An antenna foot is wanted for the curved top of a drone's body. The 136 mm whip screws on to an SMA bulkhead jack with a 6.35 mm thread 7 mm long and a hexagon 8 mm across flats; 5 mm of thread must stay free for the whip. The body's skin is 1 mm plastic with a 10 mm hole 64 mm from the centre line, and the jack's cable comes up through it. The whip leans outward by 3.5 degrees. A handle on the centre line rises 28 mm above the skin at the hole, and the whip must start well above it. The load is air at 27 m/s, under 1 N, and the odd knock. Forty a year, used in showers.

The underside has to match a skin that curves across the body and falls outward by about 14 degrees there, while the axis leans 3.5 degrees. That is awkward to machine and far too few for a mould, so the foot is printed in nylon powder and painted.

It stands about 52 mm high, which starts the whip well clear of the handle. A 22 mm wide base gives the glue area. Above it the body narrows to under 14 mm. The underside follows the skin with 0.04 mm for adhesive.

The 10 mm bore lets the jack in from below, hexagon and all. Near the top it enters a hexagonal pocket 8.3 mm across flats, which stops it turning while the whip is screwed on. The roof over the pocket is 2 mm thick, so 5 mm of the thread stands out, and tightening the whip clamps the roof between the two.

The part in build123d (millimetres):

```python
"""Whip base. The origin is on the skin at the middle of the hole, 64 from the body's centre line; y points outward and z straight up."""

import functools
import math
from bisect import bisect
from itertools import accumulate
from build123d import *

BOND, FILM = 0.15, 0.04  # play round the jack's thread and hexagon, on each side; adhesive on the skin
SEAM = 328  # height of the body's widest line
DRAFT = 4
FULLNESS = (2.7, 3.6)  # of the section above and below the seam; 2 is an ellipse
CONE_X = 810
STATIONS, OVERLAP = 44, 0.1  # sections of the loft; how far the room inside reaches past the seam
HULL = [  # x, half width, bottom, top
    (-955, 10, 316, 336), (-948, 34, 283, 352), (-925, 68, 228, 376), (-875, 104, 176, 400), (-790, 135, 139, 428), (-680, 155, 122, 457),
    (-570, 165, 118, 479), (-430, 170, 117, 496), (-300, 170, 117, 502), (100, 170, 117, 502), (250, 169, 117, 498), (350, 167, 118, 494),
    (450, 161, 127, 489), (550, 150, 153, 484), (680, 127, 208, 475), (CONE_X, 95, 272, 459), (840, 87, 287, 455)]
WHIP_AT = (-288, 64)
WHIP_SPLAY = 3.5
WHIP_BASE_TOP = 548
WHIP_BORE, SMA, SMA_HEX, SMA_WALL = 10, 6.35, 8, 2  # an SMA jack passes the bore and sits in the hexagon


def profile(points, plane=Plane.XZ):
    """A face through points on a plane."""
    return Face(Wire.make_polygon([plane.from_local_coords(p) for p in points]))


def turned(points):
    """A piece that is one half section, turned about z."""
    with BuildPart() as piece:
        revolve(profile(points), Axis.Z)
    return piece.part


def section(x, half, z0, z1, mid, fullness=FULLNESS, draft=DRAFT, side=0, wall=0.0):
    """The outline across x, widest at mid; side 1 or -1 gives only what lies above or below mid. Inside a wall the corners fill out, to keep it even."""
    edges = []
    for high, power in zip((z1 - mid, z0 - mid), fullness):
        lean = math.tan(math.radians(draft)) * abs(high)
        turns = [k * math.pi / 400 for k in range(401)]
        unit = [(math.copysign(abs(math.cos(t)) ** (2 / power), math.cos(t)), abs(math.sin(t)) ** (2 / power) if 0 < k < 400 else 0) for k, t in enumerate(turns)]
        fine = [((half - lean * v) * u, abs(high) * v) for u, v in unit]
        for k, (a, b, (u, v)) in enumerate(zip(fine[:], fine[2:], unit[1:]), 1):
            ny, nz = (b[1] - a[1]) / math.dist(a, b), (a[0] - b[0]) / math.dist(a, b)
            fill = wall * (u * ny + v * nz - 1)
            fine[k] = (fine[k][0] + fill * ny, fine[k][1] + fill * nz)
        run = [0, *accumulate(math.dist(a, b) for a, b in zip(fine, fine[1:]))]
        points = [Vector(x, y, mid + math.copysign(z, high)) for y, z in (between(fine, run, run[-1] * k / 12) for k in range(13))]
        ways = [Vector(0, -lean, way * high).normalized() * (run[-1] / 12) for way in (1, -1)]
        edges.append(Edge.make_spline(points, ways, parameters=list(range(13)), scale=False))
    return Wire([edges[side < 0], Edge.make_line((x, -half, mid), (x, half, mid))] if side else edges)


def between(rows, keys, key):
    """The row at key, on the straight line between its neighbours."""
    k = min(max(bisect(keys, key) - 1, 0), len(rows) - 2)
    share = (key - keys[k]) / (keys[k + 1] - keys[k])
    return [a + (b - a) * share for a, b in zip(rows[k], rows[k + 1])]


def even(rows, count):
    """Rows at even steps, on curves that pass through the given ones and never overshoot them."""
    steps = [math.hypot(b[0] - a[0], max(abs(v - u) for u, v in zip(a[1:4], b[1:4]))) for a, b in zip(rows, rows[1:])]
    rates = [[(v - u) / h for u, v in zip(a, b)] for a, b, h in zip(rows, rows[1:], steps)]
    slopes = [rates[0], *([2 * p * q / (p + q) if p * q > 0 else 0 for p, q in zip(a, b)] for a, b in zip(rates, rates[1:])), rates[-1]]
    out = []
    for i in range(count):
        s, k = i * sum(steps) / (count - 1), 0
        while k < len(steps) - 1 and s > steps[k]:
            s, k = s - steps[k], k + 1
        t, h = s / steps[k], steps[k]
        out.append([(1 + 2 * t) * (1 - t) ** 2 * a + t * (1 - t) ** 2 * h * p + t * t * (3 - 2 * t) * b + t * t * (t - 1) * h * q
                    for a, b, p, q in zip(rows[k], rows[k + 1], slopes[k], slopes[k + 1])])
    return out


def inset(rows, wall):
    """The rows of the room inside a wall."""
    out = []
    for k, row in enumerate(rows):
        a, b = rows[max(k - 1, 0)], rows[min(k + 1, len(rows) - 1)]
        side, bottom, top = (wall * min(math.hypot(1, (b[i] - a[i]) / (b[0] - a[0])), 3) for i in (1, 2, 3))
        out.append([row[0], row[1] - side, row[2] + bottom, row[3] - top, *row[4:]])
    return out


@functools.cache
def hull(side, wall=0.0):
    """The body above the seam (side 1) or below it (side -1) as a solid, wall inside its skin."""
    return Solid.make_loft([section(*row, SEAM - side * OVERLAP * bool(wall), side=side, wall=wall) for row in inset(even(HULL, STATIONS), wall)])


@functools.cache
def hull_row(x, wall=0.0):
    rows = inset(even(HULL, 400), wall)
    return between(rows, [row[0] for row in rows], x)


@functools.cache
def skin_point(x, y=None, z=None):
    """The point of the right-hand skin at x that has this y (on top) or this z."""
    side = -1 if z is not None and z < SEAM else 1
    edge = max(section(*hull_row(x), SEAM, side=side).edges(), key=lambda e: e.length)
    low, high = (0, 0.5) if (edge @ 0).Y > 0 else (1, 0.5)
    for _ in range(24):
        point = edge @ ((low + high) / 2)
        short = point.Y > y if z is None else side * point.Z < side * z
        low, high = ((low + high) / 2, high) if short else (low, (low + high) / 2)
    return point


def whip_foot(side):
    return Pos(WHIP_AT[0], side * WHIP_AT[1], skin_point(WHIP_AT[0], y=WHIP_AT[1]).Z) * Rot(0, 0, 90 - 90 * side)


def whip_height():
    return WHIP_BASE_TOP - whip_foot(1).position.Z


top, lean = whip_height(), Rot(-WHIP_SPLAY, 0, 0)
with BuildPart() as base:
    add(lean * turned([(WHIP_BORE / 2, -8), (11, -8), (11, 6), (6.8, 16), (6.3, top), (SMA / 2 + BOND, top), (SMA / 2 + BOND, top - 8), (WHIP_BORE / 2, top - 9)]))
    with BuildSketch(Plane(lean * Pos(0, 0, top - SMA_WALL))):
        RegularPolygon(SMA_HEX / 2 + BOND, 6, major_radius=False)
    extrude(amount=-8, mode=Mode.SUBTRACT)
    add(whip_foot(1).inverse() * hull(1, -FILM), mode=Mode.SUBTRACT)

result = base.part
```
